A cutting wire of stainless spring steel, 0.3 mm thick, is laced to and fro across a steel ring in an egg slicer, and at each turn it needs a post that guides it at 2.5 mm centre-line radius and then locks it, so that a broken span doesn't slacken the next. The post goes into a 2.1 mm hole, countersunk at 90° from 0.5 mm above the ring's underside, in rings both 1.0 and 1.2 mm thick; the wire runs against the underside, only 1.4 mm is free below it, and nothing may stand above the ring's top. Two spans pull on a post with an estimated 125 N at worst, in hot dishwater, and with twelve in each slicer the yearly need is 1.2 million.

At 1.2 million a year, cold heading from wire beats turning. 304 resists the dishwater, and annealing makes it soft enough to set.

The shoulder is 5 − 0.3 = 4.7 mm across, which puts the wire's centre line at 2.5 mm radius. It bears on the ring's underside. Below it a 5.6 mm flange, 0.5 mm thick, keeps the wire from slipping off. The whole head is 0.95 mm high, inside the 1.4 mm available.

The shape is as set. The tail fills the hole and the countersink, and ends 1 mm up: flush in the thinner ring and 0.2 mm below the top of the thicker one, so one peg serves both. The flange's rim is clinched to 0.27 mm from the ring, and the hard spring wire sinks 0.03 mm into the softer steel that grips it. Shear in the shank is 125 / 3.46 = 36 MPa.

The part in OpenSCAD (millimetres):

```openscad
// Wire peg. A shoulder rivet as set: its tail ends flush with the thinner ring, and its rim is clinched on the wire

$fn = 96;

PITCH = 5;
WIRE_D = 0.3;
WEDGE_RING_T = 1;
TURN_R = PITCH / 2;
// their shoulder, height under the ring and flange
PEG_D = 2 * TURN_R - WIRE_D;
PEG_H = 0.95;
FLANGE_D = 5.6;
FLANGE_T = 0.5;
CLINCH_W = 1;       // each flange's rim is clinched down on the wire
BITE = 0.03;
SINK_Z = 0.5;       // their tails are upset in 90 degree countersinks that begin at this height
RIVET_HOLE = 2.1;

// A section of (radius, height) points, revolved about the peg's axis, z.
module turned(points) {
    rotate_extrude()
        polygon(points);
}

// The diameter of a peg's countersink at this height in the ring
function sink_d(z) = RIVET_HOLE + 2 * (z - SINK_Z);

// Radius and height, from the flange's middle to the shoulder, which bears at z = 0; the gap is the room for the wire.
function peg_head(gap) =
    let (r = FLANGE_D / 2)
    [
        [0, -PEG_H],
        [r - CLINCH_W, -PEG_H],
        [r, -gap - FLANGE_T],
        [r, -gap],
        [PEG_D / 2, -gap],
        [PEG_D / 2, 0]
    ];

r = RIVET_HOLE / 2;
top = WEDGE_RING_T;

turned(concat(
    peg_head(WIRE_D - BITE),
    [[r, 0], [r, SINK_Z], [sink_d(top) / 2, top], [0, top]]
));
```
